A toy robot's left arm is a hollow shell in two halves, and this half, next to the body, joins it to the shoulder. The shoulder pivot ends in a flat face 10.4 mm from the arm's seam, with a square key 4.4 mm across and 2.6 mm long, and a 2 mm screw on its axis that reaches to 3.6 mm from the seam. The key stands square to a hull that points 29.5 degrees nose down, and in that position the forearm must rise 20 degrees above level. The hull's side is 10.7 mm from the seam. The outer half brings 2 mm pegs, 2.8 mm long; with the forearm level they lie 6.4 mm ahead of the shoulder axis, 14.5 ahead and 25 below, and 47.6 ahead and 27.2 below. A child turns the arm against a click of about 30 mN m. Make 100,000 a year.

Turning torque enters through the key, so the shoulder gets a solid-looking hub, 11 mm across, that rises to the pivot's face. Its square socket is 0.08 mm wider than the key. It is turned 49.5 degrees to the forearm, the sum of the hull's 29.5 and the arm's 20. The screw forms its thread in a 1.6 mm hole below the socket, and has about 4 mm of grip.

No other feature stands higher than the hub's 10.4 mm, so the arm clears the hull's side as it turns. The rest is an ABS shell with walls of about 1.2 mm, because the arm should weigh little on its detent. Left solid, the thumb, the wrist and the two pads along the forearm's upper and lower edges would miss this: all would be 2.7 mm thick or more, and the thumb's face would sink. So all four are cored from the seam: the thumb to 8.2 mm, through the wall between the rooms of palm and fingers, the wrist to 3.8 mm, the upper pad to 3.6 mm and the lower pad to 3.2 mm, so that about 1.2 mm remains over each and at its outer sides. Each core opens fully into the rooms beside it, because a web left between them would be too thin to fill. The cuff at the elbow, 3.4 mm wide and 3 mm thick, and the two rods of the upper arm, 2.6 mm wide, are too narrow to core well and may sink a little. Three bosses hold peg holes with crush ribs, which close the arm without screws.

Shoulder ball, forearm box, thumb and fingers all narrow away from the seam, and a two-part mould forms them. The fist has a narrow slit at the seam.

CAD program (CadQuery, mm):

```python
"""Left arm inner. Its seam lies on z = 0, with the body toward +z.

x runs back from the shoulder axis and y up, with the forearm level, until the last line mirrors x for the left arm.
"""

import math
import cadquery as cq

WALL = 1.2
DRAFT = 1.2
CORE_DRAFT = 0.7  # on bosses, bores and ribs
PLAY = 0.2  # across a running or slip fit between two mouldings
CRUSH, RIB_H = 0.1, 0.22  # crush ribs, knurls and barbs bite so deep on each side, and stand so high
PEG_D, PEG_L, PEG_BOSS_D = 2, 2.8, 4.4
PILOT_D = 1.6
BOSS_D = 4.2
PITCH = 29.5  # the hull points so far down
ARM_RAISE = 20  # forearms above level
KEY_W = 4.4
KEY_L = 2.6
ARM_HUB_D, ARM_HUB_H = 11, 10.4
BALL_AT, BALL_R, BALL_H, BALL_BAND = (-1, 0), 10.2, 9.6, 1.1
PAULDRON = [(-15, -7.3, 0.5), (-18.2, 0, 9), (-15, 9, 14), (-4, 14.6, 22), (7, 15, 1.6), (9.8, 9.8, 0.5), (-2, 9, 16), (-10, 4, 10), (-11, -7.3, 0.5)]
PAULDRON_H, PAULDRON_TIP = 10.2, [(-7.6, 3.8), (2.4, 10.3)]  # height of its side at the tip, and where that reaches the full height
BADGE = [(-1, -18.4, -14, 2.8, 0.3, 0.3), (3, -18.2, -14, 4.3, 0.3, 0.3), (7, -16.6, -13, 5.8, 0.3, 0.3)]
ARM_BLOCKS = [(-7.2, 2.6, -11.5, -5.5, 7, 0.4), (-8.2, 3.6, -11.9, -6.5, 3, 0.3), (-6.2, 2.2, -20, -10, 3.6, 0.6),  # x0, x1, y0, y1, high, edge: upper arm
              (-11, -7.6, -31.8, -17.6, 8.6, 0.8), (-22, -10, -19, -15.4, 4.8, 0.8), (-26, -9.4, -34.5, -31, 4.4, 0.8), (-38, -33, -29, -20, 5, 0.5)]  # cuff, pads and wrist
RAM_X, RAM_W = (-5.6, -1.2), 2.6
RAMS = [[(y, x - more, x + RAM_W + more, 6 + more, 1.2 + more, 1.2 + more) for y in ends] for x in RAM_X for ends, more in (((-20, -11), 0), ((-19.6, -17.9), 0.4))]  # rods and their collars
ELBOW = [(-9, -19), (3.8, -19), (3.8, -25), (2.6, -26), (2.6, -31.5, 4.5), (-9, -31.5)]
ELBOW_RIB = [(-8, -18), (4.8, -18), (4.8, -26), (3.8, -32.8, 5), (-8, -32.8)]
ELBOW_H, ELBOW_DISC_AT = 7, (-3.2, -26.8)
FOREARM = [(-35.4, -18.6), (-22, -17.2), (-8.4, -17), (-8.4, -33), (-24, -33), (-34.6, -31.2)]
FOREARM_H = 7.8
FOREARM_PANEL = [(-33.4, -20.2), (-21.5, -19.2), (-21.5, -30.8), (-33, -29.6), (-33, -27.6), (-25, -26.4), (-25, -23), (-33.2, -21.8)]
SIDE_BOX = (-21, -10.4, -28.6, -19.6, 10.2, 1)
PALM = [(-46.4, -16.2, 0.6), (-36.2, -16.2, 2), (-36.2, -31.2, 2), (-46.4, -31.2, 0.6)]
PALM_H, FINGER_X, FINGER_H, FINGER_Y, FINGERS = 7.6, (-52.6, -44), 6.9, (-31, -16.6), 4
THUMB, THUMB_H = [(-48.4, -15.9, 1), (-38.6, -15.9, 2), (-39.6, -21.4, 2), (-47.4, -23.2, 1.4)], 9.4
ARM_PEGS = [(-6.4, 0), (-14.5, -25), (-47.6, -27.2)]
RIFLE_Y = -9.5
BLADE_T = 2.2
GRIP_X, GRIP_END = (-44.6, -38.2), -16.7
THROUGH = 40


def slope(degrees):
    return math.tan(math.radians(degrees))


def polar(radius, degrees, origin=(0, 0)):
    return origin[0] + radius * math.cos(math.radians(degrees)), origin[1] + radius * math.sin(math.radians(degrees))


def box(x0, x1, y0, y1):
    return [(x0, y0), (x1, y0), (x1, y1), (x0, y1)]


def bodies(*solids):
    return cq.Workplane().newObject(solids)


def outline(corners, inset=0.0, z=0.0):
    """The closed wire through the corners, moved in by inset."""
    spots = [cq.Vector(c[0], c[1], z) for c in corners]
    count = len(spots)
    hand = math.copysign(1, sum(spots[k - 1].cross(spots[k]).z for k in range(count)))
    bends = []
    for k, corner in enumerate(corners):
        come, go = (spots[k] - spots[k - 1]).normalized(), (spots[(k + 1) % count] - spots[k]).normalized()
        turn = math.atan2(come.cross(go).z, come.dot(go))
        inward = cq.Vector(0, 0, hand).cross(come + go).normalized()
        tip = spots[k] + inward * (inset / math.cos(turn / 2))
        if len(corner) == 2:
            bends.append([tip])
            continue
        convex = math.copysign(1, turn * hand)
        radius = max(corner[2] - convex * inset, 0.2)
        reach = radius * abs(math.tan(turn / 2))
        bends.append([tip - come * reach, tip + inward * (convex * radius * (1 / math.cos(turn / 2) - 1)), tip + go * reach])
    edges = []
    for k, bend in enumerate(bends):
        if len(bend) == 3:
            edges.append(cq.Edge.makeThreePointArc(*bend))
        edges.append(cq.Edge.makeLine(bend[-1], bends[(k + 1) % count][0]))
    return cq.Wire.assembleEdges(edges)


def is_straight(edge):
    return abs(edge.Length() - (edge.endPoint() - edge.startPoint()).Length) < 1e-6


def ruled_loft(wires):
    """Straight from wire to wire, with true planes wherever a side is flat."""
    faces = []
    for face in cq.Solid.makeLoft(wires, True).Faces():
        edges, corners = face.Edges(), [v.Center() for v in face.Vertices()]
        if face.geomType() == "BSPLINE" and len(edges) == len(corners) == 4 and all(is_straight(e) for e in edges):
            a, b, c, d = corners
            if abs((b - a).cross(c - a).normalized().dot(d - a)) < 1e-8:
                sides = [cq.Edge.makeLine(e.startPoint(), e.endPoint()) for e in edges]
                face = cq.Face.makeFromWires(cq.Wire.assembleEdges(sides))
        faces.append(face)
    return cq.Solid.makeSolid(cq.Shell.makeShell(faces))


def pad(corners, top, edge=0.0, inset=0.0, base=0.0, draft=DRAFT):
    """A drafted prism that narrows from base to top (either may be the higher), with a bevel of edge round its top."""
    way, high = math.copysign(1, top - base), abs(top - base)
    lean = (high - edge) * slope(draft)
    levels = [(inset, base), (inset + lean, top - way * edge)] + ([(inset + lean + edge, top)] if edge else [])
    return ruled_loft([outline(corners, *level) for level in levels])


def block(x0, x1, y0, y1, top, edge=0.0, **how):
    return pad(box(x0, x1, y0, y1), top, edge, **how)


def turned(profile, at=(0, 0)):
    """The profile (radius, z), revolved about an upright axis."""
    return cq.Workplane("XZ").polyline(profile).close().revolve(360, (0, 0, 0), (0, 1, 0)).translate((*at, 0)).val()


def post(at, d, top, edge=0.0, base=0.0, draft=DRAFT):
    """A round pad."""
    way = math.copysign(1, top - base)
    r = d / 2 - (abs(top - base) - edge) * slope(draft)
    return turned([(0, base), (d / 2, base), (r, top - way * edge), *([(r - edge, top)] if edge else []), (0, top)], at)


def tower(at, d, floor=0.0):
    """A round that widens upward from floor: a boss that hangs in the inside, or a pocket in the outside."""
    return post(at, d, floor + THROUGH, base=floor, draft=-CORE_DRAFT)


def bore(at, d, z0, z1):
    return post(at, d, z1, base=z0, draft=0)


def peg_hole(at, depth=PEG_L + 0.3, d=PEG_D, ribs=4):
    """The peg touches only sharp ribs, and crushes them. Their width, not the interference, sets the load: 25 N to press, 14 to 21 MPa in the boss."""
    tip = d / 2 - CRUSH
    root, step = tip + RIB_H, 360 / ribs
    half = math.degrees(RIB_H * slope(30) / root)
    corners = [polar(r, k * step + turn, at) for k in range(ribs) for r, turn in ((root, -half), (tip, 0), (root, half), (root, step / 2))]
    return pad(corners, depth, draft=0)


def section(y, x0, x1, high, r0, r1, shear, round_corners):
    """An arch across y, with drafted sides; shear leans it, so that a body's ends have draft too."""
    def spot(x, z):
        return cq.Vector(x, y + shear * z, z)

    def side(x, r, way):
        knee = high - min(r, 0.88 * high)
        foot, start, end = spot(x, 0), spot(x + way * knee * slope(DRAFT), knee), spot(x + way * (high * slope(DRAFT) + r), high)
        tip = spot(x + way * high * slope(DRAFT), high)
        if round_corners:
            corner = cq.Edge.makeBezier([start, start + (tip - start) * 0.56, end + (tip - end) * 0.56, end])
        else:
            corner = cq.Edge.makeLine(start, end)
        return foot, end, [cq.Edge.makeLine(foot, start), corner]

    spare = min(1, (x1 - x0 - 2 * high * slope(DRAFT) - 0.1) / (r0 + r1))
    (a, b, left), (c, d, right) = side(x0, r0 * spare, 1), side(x1, r1 * spare, -1)
    return cq.Wire.assembleEdges([*left, cq.Edge.makeLine(b, d), *right[::-1], cq.Edge.makeLine(c, a)])


def swell(rows, round_corners=True):
    """A body along y through rows."""
    wires = []
    for k, row in enumerate(rows):
        end = (k == 0) - (k == len(rows) - 1)
        wires.append(section(*row, end * slope(DRAFT), round_corners))
    return ruled_loft(wires)


def ridge(rows):
    """A faceted body along y through rows."""
    return swell(rows, False)


def dome(inset=0.0):
    r, high = BALL_R - inset, BALL_H - inset
    return (
        cq.Workplane("XZ")
        .moveTo(0, 0)
        .lineTo(r, 0)
        .bezier([(r - 0.2, 0.52 * high), (0.6 * r, high - 0.25), (1, high)], includeCurrent=True)
        .lineTo(0, high)
        .close()
        .revolve(360, (0, 0, 0), (0, 1, 0))
        .rotate((0, 0, 0), (0, 0, 1), -90)
        .translate((*BALL_AT, 0))
        .val()
    )


def pauldron(inset=0.0):
    (y0, z0), (y1, z1) = PAULDRON_TIP
    taper = (
        cq.Workplane("YZ", origin=(-30, 0, 0))
        .polyline([(y0, z0 - 1.15 * inset), (y1, z1 - 1.15 * inset), (y1, 20), (y0, 20)])
        .close()
        .extrude(30)
    )
    body = pad(PAULDRON, PAULDRON_H - inset, 0.6, inset) if inset else pad(PAULDRON, PAULDRON_H, 1.3)
    return cq.Workplane(obj=body).cut(taper).val()


def fingers():
    (x0, x1), (low, high) = FINGER_X, FINGER_Y
    pitch = (high - low) / FINGERS
    steps = [(low + (k + f) * pitch, groove) for k in range(FINGERS) for f, groove in ((0, 0.3), (0.09, 0), (0.91, 0))] + [(high, 0.3)]
    return ridge([(y, x0 + groove, x1, FINGER_H - groove, 2.6, 0.2) for y, groove in steps])


def arm_skin():
    band = [(y, BALL_AT[0] - BALL_R - 0.5, BALL_AT[0] + BALL_R + 0.5, BALL_H + 0.5, BALL_R + 0.2, BALL_R + 0.2) for y in (-BALL_BAND, BALL_BAND)]
    return (
        bodies(dome(), swell(band), pauldron(), ridge(BADGE))
        .combine()
        .union(bodies(
            *[block(*size) for size in ARM_BLOCKS], *[swell(rows) for rows in RAMS],
            pad(ELBOW, ELBOW_H, 0.5), pad(ELBOW_RIB, 3, 0.3), pad(FOREARM, FOREARM_H, 1.3), pad(PALM, PALM_H, 1.4), fingers(),
        ))
        .union(bodies(post(ELBOW_DISC_AT, 8, ELBOW_H + 0.5, 0.2, ELBOW_H - 1), post(ELBOW_DISC_AT, 5.2, ELBOW_H + 1.3, 0.3, ELBOW_H - 1)))
    )


def arm_room():
    upper, cuff = ARM_BLOCKS[0], ARM_BLOCKS[3]
    shoulder = cq.Workplane(obj=pauldron(WALL)).cut(bodies(tower(BALL_AT, 2 * BALL_R - 0.5))).val()
    return (
        bodies(dome(WALL), shoulder, block(*upper[:3], -3, upper[4] - WALL, inset=WALL), block(-4.8, 0.8, -22, -8, 2.3))
        .combine()
        .union(bodies(
            pad(ELBOW, ELBOW_H - WALL, inset=WALL),
            block(-14, -5, cuff[2] + 2, cuff[3] - 3, ELBOW_H - WALL - 0.2),
            pad(FOREARM, FOREARM_H - WALL, 0.7, WALL),
        ))
        .union(bodies(
            pad(PALM, PALM_H - WALL, 0.7, WALL),
            block(FINGER_X[0] + 1.7, PALM[0][0], FINGER_Y[0] + 1.4, FINGER_Y[1] - 1.4, FINGER_H - 1.8, 1.4),
        ))
        .union(bodies(block(*SIDE_BOX[:4], SIDE_BOX[4] - WALL, inset=WALL + 0.2)))
        .cut(bodies(*[tower(at, PEG_BOSS_D) for at in ARM_PEGS]))
    )


def forearm_covers():
    return [block(*SIDE_BOX, base=FOREARM_H - 2), pad(FOREARM_PANEL, FOREARM_H + 0.4, base=FOREARM_H - 1.6)]


def grip_slit():
    """The slit in a fist, open at its top. This arm holds no rifle."""
    x0, x1 = GRIP_X
    return block(x0 - PLAY / 2, x1 + PLAY / 2, RIFLE_Y + GRIP_END, -14, (BLADE_T + PLAY) / 2, draft=0)


def cores():
    """Against sinks: the rooms in thumb, wrist and forearm pads. Each runs on into the rooms beside it, so that no thin web stays."""
    upper, lower, wrist = ARM_BLOCKS[4:]
    return [pad(THUMB, THUMB_H - WALL, 0.9, WALL), block(-48, -44, -22, -19, 4.5),  # the second clears the wall between palm and fingers
            block(upper[0] + WALL, upper[1] - WALL, upper[2] - 1, upper[3] - WALL, upper[4] - WALL),
            block(lower[0] + WALL, lower[1] - WALL, lower[2] + WALL, lower[3] + 1, lower[4] - WALL),
            block(wrist[0] - 0.5, wrist[1] + 0.5, wrist[2] + WALL, wrist[3] - WALL, wrist[4] - WALL)]


def arm_inner():
    floor = ARM_HUB_H - KEY_L
    room = arm_room().cut(bodies(tower((0, 0), BOSS_D, 2), tower((0, 0), ARM_HUB_D - 2.6, floor - WALL)))
    socket = block(-KEY_W / 2, KEY_W / 2, -KEY_W / 2, KEY_W / 2, ARM_HUB_H, inset=-0.04, base=floor, draft=0)
    socket = socket.rotate(cq.Vector(0, 0, 0), cq.Vector(0, 0, 1), PITCH + ARM_RAISE)
    return (
        arm_skin()
        .union(bodies(*forearm_covers(), pad(THUMB, THUMB_H, 1.6), post((0, 0), ARM_HUB_D, ARM_HUB_H, 0.3, 6)))
        .cut(room)
        .cut(bodies(*cores()))
        .cut(bodies(socket, bore((0, 0), PILOT_D, 2, floor), *[peg_hole(at) for at in ARM_PEGS]))
    )


part = arm_inner().cut(bodies(grip_slit()))

result = part.mirror("YZ")
```
